A chamber flap swings through 90 degrees on this shaft, driven by a belt pulley near its middle. It runs in two ball bearings of 5 mm bore whose outer faces are 109 mm apart, and must end flush with them. Measured from mid-length, two clamped arms, each 10 mm wide, sit at ±41 mm, and the pulley's M3 set screw bears at -0.5 mm. Arms and screw all bear from the same side and may not slip at 0.3 N·m. The belt then pulls sideways with 47 N, 6 mm from the middle. When the belt is changed the shaft has to slide out through the bearings by hand. Air in the room is damp at times.

Hand removal rules out a press fit, so the whole length is ground to 4.98 mm for the 5 mm bores, with 0.3 mm chamfers to find them. Stainless 303 needs no plating that would upset the fit.

Three flats, each 12 mm long, lie 2 mm from the axis on one side. They give the arm clamps and the set screw something positive to press on. A burr from the screw also stays below the round surface and can't jam in a bearing. The flats are about 0.5 mm deep, because the shaft is weakest there: 47 N near the middle of a 105 mm span bends it with 1.2 N·m. Reckoned as a 4.5 mm round, the flat sees about 140 MPa, below the yield of annealed 303. The ends are faced in a collet, and the flats are milled in V-blocks.

The model, in CadQuery:

```python
"""Hinge shaft."""

import cadquery as cq

LEAD_IN = 0.3
PULLEY_HUB_L = 5
SHAFT_D = 5
SHAFT_FLAT = 2
HINGE_BASE_Y = 54.5
HINGE_SHAFT_D, HINGE_FLAT_L = 4.98, 12  # it slides out of its bearings when the belt is changed
ARM_Y = 41
ACTUATOR_Y = -11  # on the shaft of the actuator that drives the belt, at its mounting face
BRACKET_T = 5
KEEPER_T = 3


def hinge_flats():
    """Where the arm caps and the pulley's set screw bear, along the hinge shaft."""
    return -ARM_Y, ACTUATOR_Y + BRACKET_T + KEEPER_T + PULLEY_HUB_L / 2, ARM_Y


flats = (
    cq.Workplane("XY")
    .pushPoints([(SHAFT_FLAT, 0, z) for z in hinge_flats()])
    .box(SHAFT_D - SHAFT_FLAT, SHAFT_D, HINGE_FLAT_L, centered=(False, True, True))
)

result = (
    cq.Workplane("XY")
    .circle(HINGE_SHAFT_D / 2)
    .extrude(HINGE_BASE_Y, both=True)
    .faces("<Z or >Z")
    .edges()
    .chamfer(LEAD_IN)
    .cut(flats)
)
```
